The base of a lifting belt table needs a long upper member on its far side, resting on three 75 mm square legs at 0 and ±1250 mm along the lane and joined on its inner face by a 75 mm square cross member at each leg; with its 3 mm end caps it is to be 2575 mm long. On top stand three lift cylinders at 0 and ±1200 mm, each pushing down with up to 2490 N (at 8 bar) through a 6 mm plate with M6 holes at 125 × 45 mm, and a torsion shaft's bearing loads the inner face at +805 mm with about 350 N. The outer face carries an air service unit (M6, at -730 and -605), two sensor brackets (M6 pairs 32 mm apart in height, at -255 and -110) and a cable duct (M5, at 200, 525 and 850), and 16 cable holders and an earth lug also need M5 threads; 40 rails a year, in sawdust.

Almost everything this rail carries is screwed on from outside, and nobody can reach a nut inside a closed tube. So the threads set the wall, not the bending.

The cylinders stand at most 50 mm from a leg, so one bends the rail with about 2490 × 50 / 33,000 = 4 N/mm². The shaft's bearing adds about 3. A 3 mm wall would bear that, but would give an M6 screw only three turns. I take 75 × 75 × 6 mm tube in S235, which gives six turns and matches the width of legs and cross members.

The tube is sawn to 2569 mm, which leaves 3 mm at each end for the caps. It is then drilled and tapped: 18 holes M6, of which 12 are for the cylinder plates, and 20 holes M5. All go through one wall only. At 40 a year, saw and drill need no tooling of their own. The rail is painted after the base is welded, with the threads masked, and also the earth lug's seat, since the lug must lie on bare metal.

The model, in OpenSCAD:

```openscad
// Far top rail.

$fn = 96;
eps = 0.01;

PX = [1, 0, 0];
NX = [-1, 0, 0];
PY = [0, 1, 0];
NY = [0, -1, 0];
PZ = [0, 0, 1];
NZ = [0, 0, -1];
SIDES = [-1, 1];  // near, far
TUBE = 75;
TUBE_R = 9;
TOP_WALL = 6;
LEG_PITCH = 1250;
BASE_W = 830;
BASE_TOP = 534;
LEG_Y = (BASE_W - TUBE) / 2;
BASE_END = LEG_PITCH + TUBE / 2;
BASE_UNDER = BASE_TOP - TUBE;
RAIL_Z = BASE_TOP - TUBE / 2;
CAP_T = 3;
LIFT_XS = [-1200, 0, 1200];
CYLINDER_PLATE_HOLES = [125, 45];
AIR_TUBE = 8;
SERVICE_X = -650;
SERVICE_SCREW_XS = [-80, 45];
BOND_X = 1035;  // from the base up to the lift frame
BOND_Y = BASE_W / 2 - 16;
CABLE_D = 9;
STOP_CABLE_D = 6;
SENSOR_XS = [-255, -110];
SENSOR_SCREW_ZS = [RAIL_Z - 16, RAIL_Z + 16];
DUCT_X = 525;
DUCT_L = 750;
DUCT_SCREW_XS = [-325, 0, 325];
CLIP_REACH = 8;
MOUNT_REACH = 14;
TWIN_LOOP = 2 * AIR_TUBE;
BASE_SIDE = BASE_W / 2;
MOTOR_CABLE_Z = 483;  // where they follow the top members
LEADS_Z = 505;
STOP_CABLE_Y = 389;
SENSOR_MID_X = (SENSOR_XS[0] + SENSOR_XS[1]) / 2;

// diameter held, foot, way out of the rail, way toward the screw
CLIPS = [
    [TWIN_LOOP, [-115, LEG_Y, BASE_UNDER], NZ, NX],  // head air in
    [TWIN_LOOP, [1010, 365, BASE_UNDER], NZ, [3, 1, 0]],  // head air out
    [CABLE_D, [-72, 360, BASE_UNDER], NZ, PX],  // motor in
    for (s = SIDES)  // motor duct
        [CABLE_D, [DUCT_X + s * (DUCT_L / 2 + 45), BASE_SIDE, MOTOR_CABLE_Z], PY, PZ],
    [CABLE_D, [1135, 370, BASE_UNDER], NZ, [1, 1, 0]],  // motor out
    [STOP_CABLE_D, [-170, 365, BASE_TOP], PZ, [1, 1, 0]],  // stop corner
    for (x = [-380, -580])  // stop rail, stop loop
        [STOP_CABLE_D, [x, STOP_CABLE_Y, BASE_TOP], PZ, NY]
];

// foot, way out of the rail, way toward the screw
TIES = [
    [[SENSOR_MID_X, 365, BASE_UNDER], NZ, NX],  // leads in
    [[SENSOR_MID_X, BASE_SIDE, RAIL_Z], PY, NX],  // heights
    for (x = [-20, 125, 985, 1100])  // leads middle, duct and head
        [[x, BASE_SIDE, LEADS_Z], PY, PZ],
    [[1190, LEG_Y, BASE_UNDER], NZ, NX]  // leads out
];

function corners(a, b) = [for (s = SIDES, t = SIDES) [s * a / 2, t * b / 2]];

// The place of a clip's or tie mount's screw.
function holder_seat(foot, toward, reach) = foot + toward / norm(toward) * reach;

module drill(d, depth, way, points) {
    for (p = points)
        translate(p)
            rotate([0, acos(way[2]), atan2(way[1], way[0])])
                translate([0, 0, -eps])
                    cylinder(d = d, h = depth + 2 * eps);
}

module rounded_square(w, r) {
    offset(r = r) square(w - 2 * r, center = true);
}

module top_tube(length) {
    rotate([90, 0, 90])
        linear_extrude(height = length, center = true)
            difference() {
                rounded_square(TUBE, TUBE_R);
                rounded_square(TUBE - 2 * TOP_WALL, TUBE_R - TOP_WALL);
            }
}

// M5 for the clips and tie mounts on a piece whose origin stands there.
module clip_holes(origin, wall) {
    for (c = CLIPS)
        drill(5, wall, -c[2], [holder_seat(c[1], c[3], CLIP_REACH + c[0] / 2) - origin]);
    for (t = TIES)
        drill(5, wall, -t[1], [holder_seat(t[0], t[2], MOUNT_REACH) - origin]);
}

difference() {
    top_tube(2 * (BASE_END - CAP_T));
    drill(6, TOP_WALL, NZ, [for (x = LIFT_XS, c = corners(CYLINDER_PLATE_HOLES[0], CYLINDER_PLATE_HOLES[1]))
        [x + c[0], c[1], TUBE / 2]]);
    clip_holes([0, LEG_Y, RAIL_Z], TOP_WALL);
    drill(6, TOP_WALL, NY, [for (x = SERVICE_SCREW_XS) [SERVICE_X + x, TUBE / 2, 0]]);
    drill(6, TOP_WALL, NY, [for (x = SENSOR_XS, z = SENSOR_SCREW_ZS) [x, TUBE / 2, z - RAIL_Z]]);
    drill(5, TOP_WALL, NY, [for (x = DUCT_SCREW_XS) [DUCT_X + x, TUBE / 2, 0]]);
    drill(5, TOP_WALL, NZ, [[BOND_X, BOND_Y - LEG_Y, TUBE / 2]]);  // earth
}
```
